On each side of a delivery robot's upper body sits a small housing for a camera and a signal lamp. This is the left one; 800 a year.

Datum: a point on the nearly flat side shell, z outward, y up, x to the rear. The shell's top edge passes 121 mm above the datum and rises 11.5 degrees to the rear. You may stand out 60 mm at most, or you would pass the robot's base.

The camera is 36 mm wide, 20 high and 26 deep, centred at y = -8 against the shell. It looks straight down along z = 19, through a 12 mm barrel that reaches to y = -30, and needs a wide view. The lamp is a 50 x 8 mm bar, 4 deep, at y = 62. People ahead and above must see its light through a pane, which is bonded in from inside, as is the camera's. No screws may show. Guests brush past it.

It has thin walls, openings, bosses and a visible face, and is small, so I mould it in ABS with a 2.5 mm wall. It stands 38 mm out, which leaves room over the 26 mm camera.

The outline is a half round below with sides that flare upward, about 145 x 193 mm, and a top edge that slants 13 degrees, nearly with the roof. A 3 mm flange lies on the shell. The raised part has 15 degrees of taper, so it leaves the tool easily and sheds a passing sleeve.

The upper part is cut back to a sloping facet, which turns the lamp's 80 x 24 mm window upward. Guests brush past, and the facet's two side edges and the flange's rim would be sharp if only the face were rounded. So the 4 mm rounding of the face runs on down both sides of the facet, and the rim is rounded to 1 mm. The flange's top edge passes 114 mm above the datum; 3 mm lower, the facet's rear corner would run out past the rim in a thin edge. The hollow rounding at the foot of the raised part ends 5 mm under the facet, in the corner, where it is less than 2 mm high. The camera's opening is underneath, 84 mm wide and 17 high. It lies across the pull, so the tool needs one slide. In an open cavity the lamp's light would fall on the camera's pane from inside and reflect into the lens. So a black foam strip closes the cavity at y = 30, from side to side and from the face to the shell. It is 10 mm thick and cut about 1 mm over size all round: 112 mm wide at the shell, 93 at the face and 37 high. It is glued to the inside of the face, and a slit from the shell's side takes the camera's cable.

Two 7 mm bosses inside take tapping screws through the shell from behind, and no fastener shows. Both sit near the top, at least 145 mm above the lower end, so the flange is also bonded to the shell. The bosses' own walls are about 2.5 mm thick where they meet the visible facet, and some 60% of its 2.5 mm is the usual limit against sink marks. Pilot holes with square ends, 7.5 mm deep, would even leave each boss solid for up to 2.8 mm on its lower side, under the sloping facet. So a groove 0.75 mm deep runs round each boss's root, on the inside, and the holes' ends slant with the facet, level with the groove's floor. That leaves 1.75 mm of the facet's wall there. The largest ball that fits into a root is then 2.9 mm. It would be 3.4 mm with no groove and a hole that ends level with the facet's inside, and 2.8 mm at a boss wall of 1.5 mm, so these bosses should sink hardly more than ones within the limit. The pins that form the holes are keyed, as their ends slant.

CAD program (CadQuery, mm):

```python
"""Left pod. The axes are the brief's: z outward, y up, x to the rear."""

import math
import cadquery as cq

PILOT = {2.9: 2.3, 3.5: 2.7, 4.2: 3.2}            # pilot holes of the screws for plastics
POD_WALL = 2.5
POD_HIGH = 38
POD_TAPER = 15
POD_FLANGE_R, POD_FLANGE, POD_FLANGE_TOP, POD_FLANGE_SLOPE, POD_FLARE, POD_BLEND = 63, 3, 114, 13, 5, 6
POD_R, POD_FACET, POD_FACET_SLOPE = 54, (105, 48), 16         # the facet meets the flange, the face at these heights
POD_WINDOW = (80, 24)
POD_WINDOW_DOWN = 38
POD_EYE = (84, 13, 30)                            # camera opening underneath: width, from and to the height
POD_BOSSES = ((-35, 82), (35, 102))
POD_BOSS_D = 7
POD_RIM = 1                                       # rounding of the flange's rim
POD_WELL = (10.6, 0.75)                           # relief at a boss's root: its width at the shell, its depth in the facet's wall


def tan(degrees):
    return math.tan(math.radians(degrees))


def shield(radius, top, flare=POD_FLARE, slope=0):
    """A half round with sides that flare upward, and a top edge that may slope."""
    a = math.radians(flare)
    x, y = radius * math.cos(a), -radius * math.sin(a)
    wide = x + (top - y) * tan(flare)
    right = wide / (1 - tan(slope) * tan(flare))
    left = -wide / (1 + tan(slope) * tan(flare))
    return (
        cq.Sketch()
        .arc((-x, y), (0, -radius), (x, y))
        .segment((right, top + right * tan(slope)))
        .segment((left, top + left * tan(slope)))
        .close()
        .assemble()
    )


FACET_ACROSS = cq.Vector(1, tan(POD_FACET_SLOPE), 0).normalized()
FACET = cq.Plane(
    origin=(0, POD_FACET[0], POD_FLANGE),
    xDir=FACET_ACROSS,
    normal=FACET_ACROSS.cross(cq.Vector(0, POD_FACET[0] - POD_FACET[1], POD_FLANGE - POD_HIGH)),
)


def above_facet(offset):
    """A block that takes away all that stands above the facet, moved by the offset."""
    return cq.Workplane(FACET).workplane(offset=offset).rect(600, 600).extrude(300)


def pod_body(inset=0):
    """The raised part of a pod, from its back plane to its face."""
    radius = POD_R + POD_FLANGE * tan(POD_TAPER) - inset / math.cos(math.radians(POD_TAPER))
    return (
        cq.Workplane("XY")
        .placeSketch(shield(radius, 2 * POD_FACET[0]))
        .extrude(POD_HIGH - inset, taper=POD_TAPER)
        .cut(above_facet(-inset))
        .edges()
        .filter(lambda e: e.Center().z > POD_HIGH - inset - 0.1 or (e.Center().z > 1 and e.Center().y > 20))
        .fillet(4 - inset)                        # all round the face, and down both sides of the facet
    )


def pod_foot():
    """Stands just inside the raised part, and carries the hollow rounding at its foot.
    Its sides flare less, so that the rounding runs low before it ends under the facet."""
    return (
        cq.Workplane("XY")
        .placeSketch(shield(POD_R + POD_FLANGE * tan(POD_TAPER) - 0.1, 2 * POD_FACET[0], POD_FLARE - 0.5))
        .extrude(POD_HIGH / 2, taper=POD_TAPER)
        .cut(above_facet(-5))
    )


POD_WINDOW_AT = FACET.location * cq.Location((-POD_WINDOW_DOWN * tan(POD_FACET_SLOPE), -POD_WINDOW_DOWN, 0))


def pod_window():
    """The lit window: a parallelogram whose ends stand upright."""
    half, high = POD_WINDOW[0] / 2, POD_WINDOW[1] / 2
    skew = high * tan(POD_FACET_SLOPE)
    outline = cq.Wire.makePolygon(
        [
            cq.Vector(-half - skew, -high, 0),
            cq.Vector(half - skew, -high, 0),
            cq.Vector(half + skew, high, 0),
            cq.Vector(-half + skew, high, 0),
        ],
        close=True,
    )
    outline = outline.fillet2D(2, outline.Vertices())
    outline = outline.moved(POD_WINDOW_AT * cq.Location((0, 0, -POD_WALL - 0.5)))
    return cq.Workplane(obj=cq.Solid.extrudeLinear(outline, [], cq.Vector(0, 0, 10)))


def pod_eye():
    """The camera's opening, drawn downward by a slide."""
    wide, low, high = POD_EYE
    return (
        cq.Workplane("XZ", origin=(0, -POD_R / 4, (low + high) / 2))
        .placeSketch(cq.Sketch().rect(wide, high - low).vertices().fillet(4))
        .extrude(2 * POD_R, taper=-1)
    )


def make_left_pod():
    """A black foam strip, which is not drawn, closes the cavity between lamp and camera at y = 30."""
    flange = (
        shield(POD_FLANGE_R, POD_FLANGE_TOP, slope=POD_FLANGE_SLOPE)
        .faces()
        .vertices(">>Y or >>Y[-2]")
        .fillet(4)
    )
    pod = (
        cq.Workplane("XY")
        .placeSketch(flange)
        .extrude(POD_FLANGE, taper=5)
        .faces(">Z")
        .edges()
        .fillet(POD_RIM)
        .union(pod_foot())
    )

    # the hollow rounding runs round the foot, but not along the facet
    root = pod.faces("|Z").faces(">Z[1]").val().innerWires()[0]
    edges = sorted(root.Edges(), key=lambda e: e.Center().y)[:-1]
    return (
        pod.newObject(edges)
        .fillet(POD_BLEND)
        .union(pod_body())
        .cut(pod_body(POD_WALL))
        .cut(pod_wells())
        .union(pod_bosses())
        .cut(pod_window())
        .cut(pod_eye())
    )


def pod_wells():
    """Sunk into the facet's inside against sink marks: each leaves a groove round its boss's root, and its floor ends the pilot hole."""
    wide, deep = POD_WELL
    return (
        cq.Workplane("XY")
        .pushPoints(POD_BOSSES)
        .circle(wide / 2)
        .extrude(POD_HIGH, taper=1)
        .cut(above_facet(deep - POD_WALL))
    )


def pod_bosses():
    bores = cq.Workplane("XY").pushPoints(POD_BOSSES).circle(PILOT[2.9] / 2).extrude(POD_HIGH)
    return (
        cq.Workplane("XY")
        .pushPoints(POD_BOSSES)
        .circle(POD_BOSS_D / 2)
        .extrude(POD_HIGH, taper=-1)
        .cut(above_facet(-POD_WALL / 2))
        .cut(bores)                               # right through, to the floor of the well
    )


result = make_left_pod()
```
